- An insulated oven wall has windows. Two identical pieces of this kind line each opening, so that no mineral wool shows or sheds into the oven.
- Clear view through the opening: 350 x 210 mm.
- Depth: 57.15 mm, from the back of a steel plate behind the outer skin to the inner lining. Both have 350 x 210 mm openings.
- The wool is cut to 356 x 216 mm on the same centre.
- In some windows, 350 mm wide slats are fixed between the short sides.
- Heat: oven air somewhat above 125 °C. Load: only its own weight and the slats.
- Six machines a year take 72.

Two L-shaped halves close a rectangle with one bend each, and the second is the first turned round. A closed ring would need more bends and trap itself on the brake.

I cut each half from 1.21 mm steel sheet and fold it once, with a 1.21 mm inside radius. One leg forms a long side and the other a short side, so a pair leaves exactly 350 x 210 mm clear. Each long leg's free edge butts against the other half's short leg, and both halves are welded to the steel plate.

The strip is 57 mm wide, just under the 57.15 mm between plate and lining. The sheet fits the 3 mm left beside the wool. Steel takes the heat, and slats can be welded to it. It is painted after welding.

The model, in build123d:

```python
"""Window reveal. Half of the collar between the skins."""

from build123d import *

THIN = 1.21
SIGHT = (350, 210)
REVEAL = 57


def sheet(corners, thickness, plane=Plane.XY):
    with BuildSketch(plane, mode=Mode.PRIVATE) as outline:
        Polygon(*corners, align=None)
    extrude(outline.sketch, amount=thickness, dir=plane.z_dir)


def fold(start, end, leg, thickness, radius, angle=90, plane=Plane.XY):
    """A bend to the left of the edge from start to end, and its leg (a length or an outline); gives the leg's plane."""
    start, end = plane.from_local_coords(start), plane.from_local_coords(end)
    edge, width = Plane(start, end - start, plane.z_dir), (end - start).length
    centre = thickness + radius if angle > 0 else -radius
    with BuildSketch(Plane(start, edge.x_dir, -edge.y_dir), mode=Mode.PRIVATE) as section:
        Rectangle(width, thickness, align=Align.MIN)
    revolve(section.sketch, Axis(start + edge.z_dir * centre, edge.x_dir * angle), abs(angle))
    flange = Plane(edge.location * Pos(0, 0, centre) * Rot(angle, 0, 0) * Pos(0, 0, -centre))
    sheet(leg if isinstance(leg, list) else [(0, 0), (width, 0), (width, leg), (0, leg)], thickness, flange)
    return flange


half, end = SIGHT[0] / 2, SIGHT[0] / 2 - THIN
with BuildPart() as reveal:
    sheet([(-half, -REVEAL / 2), (end, -REVEAL / 2), (end, REVEAL / 2), (-half, REVEAL / 2)], THIN)
    fold((end, REVEAL / 2), (end, -REVEAL / 2), SIGHT[1], THIN, THIN)

result = reveal.part
```
